The load deck of a 300 kg cart stands above its battery and electronics. This part is one side of the structure between floor and deck.

- Datum: mid-length, and the floor sheet's top. The deck's underside is 236 mm up.
- Its outer upright face lies 52 mm inside the cover panel.
- Floor screws, M6: 85 and 250 mm either side of the middle, 21.5 mm outboard of that face. They are tightened from above.
- Deck screws, M6: at the middle and 170 mm either side, 18.5 mm outboard.
- End frames: M6 at 267 mm either side, 35 and 195 mm up.
- A 60 mm fan, with holes 50 mm square, sits at the middle, 176 mm up.
- The panel's top is held by two 5 mm thick magnets with M4 studs, 150 mm either side, 221 mm up.
- Fitters need to reach the units behind.
- Load: up to 2.9 kN from the deck. 120 a year.

Floor and deck screws both lie outboard, so the section is a channel open to the outside: web, foot and top flange from one 3 mm S235 sheet, 570 mm long. The top flange runs on and turns down 25 mm as a lip. That stiffens the deck's edge and puts a steel face 5 mm inside the panel, just where the magnets need it.

Two windows of 195 x 177 mm open the web for service. What remains, less the fan's slots, is about 420 mm² of upright steel, so 2.9 kN squeezes it with 7 MPa. The load also bends the web: as the deck sags, it bears where the flange's bend ends, 4.5 mm outboard of the web's middle. That makes 13 Nm on a section modulus of 210 mm³, or 62 MPa. Together it is about 70 MPa, against the 235 at which S235 yields. The fan's grille is five slots cut in the web, which saves a separate guard on that side.

The floor screws lie under the top flange, so it has 14 mm holes above them for the driver. Deck screws go into pressed-in nuts, as 3 mm is thin for M6 threads. Laser and brake suit this many holes without tooling.

The model, in CadQuery:

```python
"""Side frame. A channel that carries the deck, with service windows, a fan and a lip for the panel's magnets. The origin is on the ground under the cart's middle: the floor's top is at z = 200, and the web's outer face at y = 261.5"""

import cadquery as cq

WIDTH = 630
SIDE = WIDTH / 2
SKIN = 1.5
SIDE_IN = SIDE - SKIN
DECK_Z = 444
LEDGE = 52
FRAME = 3
RIB_Y = SIDE - LEDGE - SKIN  # the web's outer face
RIB_FLANGE_Y = 300
FLOOR_Z = 200
FRAME_X = 285
DECK_T = 8
FRAME_TOP = DECK_Z - DECK_T
FAN_Z, FAN_HOLES, MAGNET_X, MAGNET_Z, MAGNET_H = 376, 50, 150, 421, 5
CLEARANCE = {2.5: 2.9, 3: 3.4, 4: 4.5, 5: 5.5, 6: 6.6, 8: 9}
CLINCH_HOLE = 8.7  # for a self-clinching nut M6
BOTH = (1, -1)

FAN_SCREWS = [(i * FAN_HOLES / 2, FAN_Z + j * FAN_HOLES / 2) for i in BOTH for j in BOTH]
MAGNETS = [(i * MAGNET_X, MAGNET_Z) for i in BOTH]
FRAME_SCREWS = [(x, 283) for x in (-250, -85, 85, 250)]
PORTAL_SCREWS = [(i * (FRAME_X - 18), z) for i in BOTH for z in (235, 395)]
DECK_SCREWS = [(-170, 280), (0, 280), (170, 280)]

web, lip = RIB_Y - FRAME, SIDE_IN - MAGNET_H

# the bent sheet
part = (
    cq.Workplane("YZ")
    .polyline(
        [
            (lip, MAGNET_Z - 10),
            (lip, FRAME_TOP),
            (web, FRAME_TOP),
            (web, FLOOR_Z),
            (RIB_FLANGE_Y - 2, FLOOR_Z),
            (RIB_FLANGE_Y - 2, FLOOR_Z + FRAME),
            (RIB_Y, FLOOR_Z + FRAME),
            (RIB_Y, FRAME_TOP - FRAME),
            (lip - FRAME, FRAME_TOP - FRAME),
            (lip - FRAME, MAGNET_Z - 10),
        ]
    )
    .close()
    .extrude(FRAME_X, both=True)
)
for y, z, r in (
    (lip, FRAME_TOP, 2 * FRAME),
    (web, FRAME_TOP, 2 * FRAME),
    (web, FLOOR_Z, 2 * FRAME),
    (lip - FRAME, FRAME_TOP - FRAME, FRAME),
    (RIB_Y, FRAME_TOP - FRAME, FRAME),
    (RIB_Y, FLOOR_Z + FRAME, FRAME),
):
    part = part.edges(cq.selectors.NearestToPointSelector((0, y, z))).fillet(r)

# the service windows
windows = (
    cq.Sketch()
    .push([(i * (45 + 240) / 2, (228 + 405) / 2) for i in BOTH])
    .rect(240 - 45, 405 - 228)
    .reset()
    .vertices()
    .fillet(20)
)
part = part.cut(cq.Workplane("XZ", origin=(0, RIB_Y, 0)).placeSketch(windows).extrude(FRAME))

# the fan's grille
grille = cq.Sketch()
for k, half in enumerate((16, 25, 28, 25, 16), -2):
    grille = grille.push([(11 * k, FAN_Z)]).rect(8, 2 * half).reset()
grille = grille.vertices().fillet(3)
part = part.cut(cq.Workplane("XZ", origin=(0, RIB_Y, 0)).placeSketch(grille).extrude(FRAME))

result = (
    part.copyWorkplane(cq.Workplane("XZ", origin=(0, web, 0)))
    .pushPoints(FAN_SCREWS)
    .hole(3, FRAME)
    .pushPoints(PORTAL_SCREWS)
    .hole(CLEARANCE[6], FRAME)
    .copyWorkplane(cq.Workplane("XZ", origin=(0, lip - FRAME, 0)))
    .pushPoints(MAGNETS)
    .hole(CLEARANCE[4], FRAME)
    .copyWorkplane(cq.Workplane("XY", origin=(0, 0, FLOOR_Z + FRAME)))
    .pushPoints(FRAME_SCREWS)
    .hole(CLEARANCE[6], FRAME)
    .copyWorkplane(cq.Workplane("XY", origin=(0, 0, FRAME_TOP)))
    .pushPoints(FRAME_SCREWS)
    .hole(14, FRAME)  # ways for the driver
    .pushPoints(DECK_SCREWS)
    .hole(CLINCH_HOLE, FRAME)
)
```
